- A one-way valve in the filter basket of a pool cleaning robot: water and dirt come up through it, and the dirt must stay in when the pump stops.
- Datum: the middle of a row of three 4 mm holes, 55 mm apart, in a flat plastic ledge 2 mm thick.
- Opening in the ledge: 139.4 mm wide, from 10.8 to 38.2 mm ahead of the row.
- Flat ledge to seal on: 75 mm to each side, from 5.6 mm behind the row to 43.6 mm ahead, with its front corners rounded by 9 mm.
- Flow of 12 m³/h or more should lift it by about 60°.
- With the pump off, about 1.5 N of wet debris lies on it.
- Chlorinated water, sand and leaves; the owner may replace it by hand.
- 20,000 a year.

A hinge would jam with sand, so the valve is a single rubber sheet that bends. EPDM stands chlorinated water and springs back flat when the flow stops.

The sheet is 149 × 47.5 mm and laps the opening by 4.8 mm at the sides and 4.3 mm at the front. Only its front corners overhang the ledge, by about 1 mm, well away from the opening. It is 1.5 mm thick: soft enough for the flow to lift, yet with debris on it I estimate a sag of only about 2 mm, too little to pull its edge into the opening. Both need a trial in water.

Three plugs moulded on its underside fasten it. Each is 4 mm thick through the ledge and ends in a 5.2 mm barb with a tapered tip, so it is pushed in and pulled out by hand with no loose parts. The barbs strip out of the mould because the rubber gives.

The part in CadQuery (millimetres):

```python
"""Inlet flap."""

import cadquery as cq

INLET = (140, 52, 80)  # width, rear, front
PLUG_HOLE_R = 2
BASKET_WALL = 2
FLAP_T = 1.5
FLAP_PLUG_Y = INLET[1] - 10.5
FLAP_PLUG_PITCH = 55


def flap_plug(wall):
    """A barbed rubber plug that is pushed through a wall; a negative wall lies below the flap."""
    r, way = PLUG_HOLE_R, 1 if wall > 0 else -1
    return (
        cq.Workplane("XZ")
        .polyline([(0, 0), (r, 0), (r, wall), (r + 0.6, wall), (r + 0.6, wall + way * 0.5), (r - 0.8, wall + way * 3), (0, wall + way * 3)])
        .close()
        .revolve(360, (0, 0, 0), (0, 1, 0))
    )


flap = (
    cq.Workplane("XY", origin=(0, -5, 0))
    .box(INLET[0] + 9, INLET[2] - FLAP_PLUG_Y + 9, FLAP_T, centered=(True, False, False))
    .edges("|Z")
    .fillet(4)
)
for x in (-FLAP_PLUG_PITCH, 0, FLAP_PLUG_PITCH):
    flap = flap.union(flap_plug(-BASKET_WALL).translate((x, 0, 0)))

result = flap
```
